In a brace's chuck, a hand-turned shell pulls a cone over the jaws. Balls between them let the cone stand still. The shell is too soft for balls to run on, so it needs a separate track.

- Shell: 33.2 mm bore, ending at a flat inner face with a 27 mm hole.
- Cone: its 26.6 mm nose passes through that hole. Its flange faces the shell's inner face 4.6 mm away, with a 1.6 mm fillet at the nose's foot, where the balls run.
- Balls: 31 of 3 mm, on a 29.7 mm circle, in grease.
- Thrust: about 4 kN when tightened by hand.
- Some wood dust gets in.
- 4,000 a year.

Each ball passes about 4,000 / 31 = 130 N, on a small spot. I use bearing steel 100Cr6, turned, hardened to 60 HRC and ground.

The ring is 33 mm outside, so it drops into the shell's bore, and 27 mm inside, level with the hole and clear of the cone. The balls need 3 of the 4.6 mm between flange and shell, which leaves 1.6 mm of steel behind the track.

The track is a dish 0.6 mm deep with a 1.6 mm corner radius, close round the 1.5 mm radius of the ball. This spreads the contact more than a flat face would. The dish rises on the outer side and the cone's fillet on the inner, so the two hold the balls on their circle without a cage. The rim makes the washer 2.2 mm thick in all.

The part in FreeCAD (millimetres):

```python
"""Thrust washer."""

import math

import FreeCAD as App
import Part
from FreeCAD import Vector

CONE_NOSE_D = 26.6
CHUCK_BALL_D = 3
CONTACT_ANGLE = 65
WASHER_D = 33
WASHER_T = 2.2
TRACK_R, TRACK_DEPTH = 1.6, 0.6  # the balls run between a close fillet on the cone and a like dish in the washer
MOUTH_D = CONE_NOSE_D + 0.4
CHUCK_TRACK_D = CONE_NOSE_D + 2 * TRACK_R - (2 * TRACK_R - CHUCK_BALL_D) * math.cos(math.radians(CONTACT_ANGLE))
DISH_D = 2 * CHUCK_TRACK_D - CONE_NOSE_D

dish = Part.makeCylinder(DISH_D / 2, TRACK_R + TRACK_DEPTH, Vector(0, 0, -TRACK_R))
top_edges = [e for e in dish.Edges if e.BoundBox.ZMin > 0]
dish = dish.makeFillet(TRACK_R, top_edges)

washer = Part.makeCylinder(WASHER_D / 2, WASHER_T)
washer = washer.cut(Part.makeCylinder(MOUTH_D / 2, WASHER_T))
washer = washer.cut(dish)

result = washer
Part.show(result)
```
